- Carries the depth camera at the nose of an inspection drone, rigidly, and ties two plates together there.
- Datum: lower plate's top face z = 0, on the line through its two screws; x right, y forward, mm.
- Lower plate: M3 screws from below at (±20, 0); the plate ends at y 6.
- Upper plate: underside at z 45, M3 screws from above at (±20, 0).
- Camera: 170 g, 165 × 40 × 30, base at z 6, centred on y 25; two M3 threads in its base at x ±15, 6 deep.
- The camera's plug passes at x −35, 6 wide.
- With the camera off, a driver must reach straight up to screws at (±9, 25) above.
- Load: 3 g landings, 5 N on the camera.
- Wet air. Five aircraft a year, one bracket each.

I make the plate tie and the camera's shelf one piece, so no joint between them can shift the camera's aim. Printed nylon does this without tools.

The bulkhead is 52 × 10 mm and the full 45 mm tall. Its edge at x −26 stays clear of the plug at −35. A 30 × 31 mm window leaves an 11 mm column at each side, and each column takes a threaded insert at both ends with at least 3 mm of nylon round it.

The shelf is 4 mm thick, with its top at z = 6. The camera's 5 N, 25 mm ahead, bend it with about 1 MPa, so the thickness serves stiffness rather than strength. Under the camera's screws the shelf thickens to 8 mm bosses. They reach below the lower plate's top face, which is possible because the plate ends at y 6. Between them a 21 × 20 mm opening lets the driver through.

The model, in build123d:

```python
"""Nose bracket. A bulkhead between the plates, with a shelf for the depth camera."""

from build123d import *

ON = (Align.CENTER, Align.CENTER, Align.MIN)
UNDER = (Align.CENTER, Align.CENTER, Align.MAX)
BAY_H = 45  # between the plates
M3_CLEAR = 3.4
INSERT_D, INSERT_L = 4, 6
INSERT_HOLE = INSERT_L + 1.5
BOSS_D, BOSS_H = 8, 8
NOSE_W = 52
NOSE_T = 10
SHELF_Z = 6
SHELF_T = 4
SHELF_L = 34
NOSE_HOLES = [(-20, 0), (20, 0)]
DEPTH_CAMERA, DEPTH_HOLES = (165, 40, 30), [(-15, 0), (15, 0)]
DEPTH_SET = (NOSE_T + DEPTH_CAMERA[1]) / 2


def both_sides(half):
    """A closed outline from its right half."""
    return [*half, *((-x, y) for x, y in reversed(half))]


with BuildPart() as nose:
    with BuildSketch():
        RectangleRounded(NOSE_W, NOSE_T, 2)
    extrude(amount=BAY_H)
    with BuildSketch(Plane.XY.offset(SHELF_Z)) as shelf:
        Polygon(*both_sides([(NOSE_W / 2 - 2, 0), (NOSE_W / 2 - 4, NOSE_T / 2 + SHELF_L)]), align=None)
        fillet(shelf.vertices().group_by(Axis.Y)[-1], 8)
        with Locations((0, DEPTH_SET - 2)):
            RectangleRounded(21, 20, 4, mode=Mode.SUBTRACT)  # with the camera off, a driver reaches the screws above through here
    extrude(amount=-SHELF_T)
    with BuildSketch(Plane.XZ), Locations((0, BAY_H / 2 + 2)):
        RectangleRounded(30, BAY_H - 14, 5)
    extrude(amount=NOSE_T, both=True, mode=Mode.SUBTRACT)
    with Locations(*NOSE_HOLES):
        Cylinder(INSERT_D / 2, INSERT_HOLE, align=ON, mode=Mode.SUBTRACT)
        with Locations((0, 0, BAY_H)):
            Cylinder(INSERT_D / 2, INSERT_HOLE, align=UNDER, mode=Mode.SUBTRACT)
    with Locations((0, DEPTH_SET, SHELF_Z)), Locations(*DEPTH_HOLES):
        Cylinder(BOSS_D / 2, BOSS_H, align=UNDER)
        Hole(M3_CLEAR / 2)

result = nose.part
```
